- Clear cover over the dial and pointer of a hand-held gauge. It keeps talc and rubber dust out at the front.
- Datum: the top of a white ring on which it rests, a flat band from 55.2 to 56.15 mm in diameter.
- The bezel round it has a 56.4 mm opening and ends 2.6 mm in front of the datum. The gauge may be laid on its face, and the window should not touch the bench.
- The pointer's hub, at the centre, lies 0.4 mm behind the datum. Play in bezel and shaft can bring it 0.35 mm nearer, and it must never be touched.
- The scale is 52.8 mm across and is read through the window.
- A thumb may press on the middle with the user's full 12.5 N.
- A repairer must be able to take it out.
- Indoors at room temperature, without liquids. Make 8,000 a year.

A thumb on the middle must not reach the pointer's hub, and this sets the shape. A flat acrylic disc 1.8 mm thick would sag about 0.3 mm (0.049 x 12.5 x 27.9² / 1,660), and the gap can be only 0.05 mm. I dome it by 0.7 mm, so the gap is at least 0.75 mm before the thumb presses.

Both faces have the same dome, which keeps the thickness at 1.8 mm for even moulding and an undistorted view. The crest stands 2.5 mm above the seat, 0.1 mm below the bezel's front edge, so the bezel touches the bench first.

Moulded acrylic is clear and gives the dome without polishing. A flat rim 0.5 mm wide sits on the ring. The 56.2 mm diameter leaves 0.1 mm a side for an elastic cement, which seals out dust and can be cut for repair. The edge has 1° of draft, and a flat 0.15 mm deep takes the gate.

The model, in CadQuery:

```python
"""Window."""

from math import asin, cos, radians, sin, tan
import cadquery as cq

WINDOW_D = 56.2
WINDOW_T = 1.8
WINDOW_RISE = 0.7
MOULD_DRAFT, GATE_FLAT_R, RING_LAND = 1, 27.95, 0.5

rim, dome_r, taper = WINDOW_D / 2, WINDOW_D / 2 - RING_LAND, WINDOW_T * tan(radians(MOULD_DRAFT))

# Sphere radius of the dome, and the point halfway along its arc
sphere_r = (dome_r**2 + WINDOW_RISE**2) / (2 * WINDOW_RISE)
half = asin(dome_r / sphere_r) / 2
mid_x, mid_z = sphere_r * sin(half), WINDOW_RISE - sphere_r * (1 - cos(half))

window = (
    cq.Workplane("XZ")
    .moveTo(0, WINDOW_RISE)
    .threePointArc((mid_x, mid_z), (dome_r, 0))
    .lineTo(rim, 0)
    .lineTo(rim - taper, WINDOW_T)
    .lineTo(dome_r, WINDOW_T)
    .threePointArc((mid_x, mid_z + WINDOW_T), (0, WINDOW_RISE + WINDOW_T))
    .close()
    .revolve(360, (0, 0, 0), (0, 1, 0))
)

# Gate flat on the rim
gate = cq.Workplane("YZ", origin=(GATE_FLAT_R, 0, 0)).rect(WINDOW_D, 4 * WINDOW_T).extrude(WINDOW_T)

result = window.cut(gate)
```
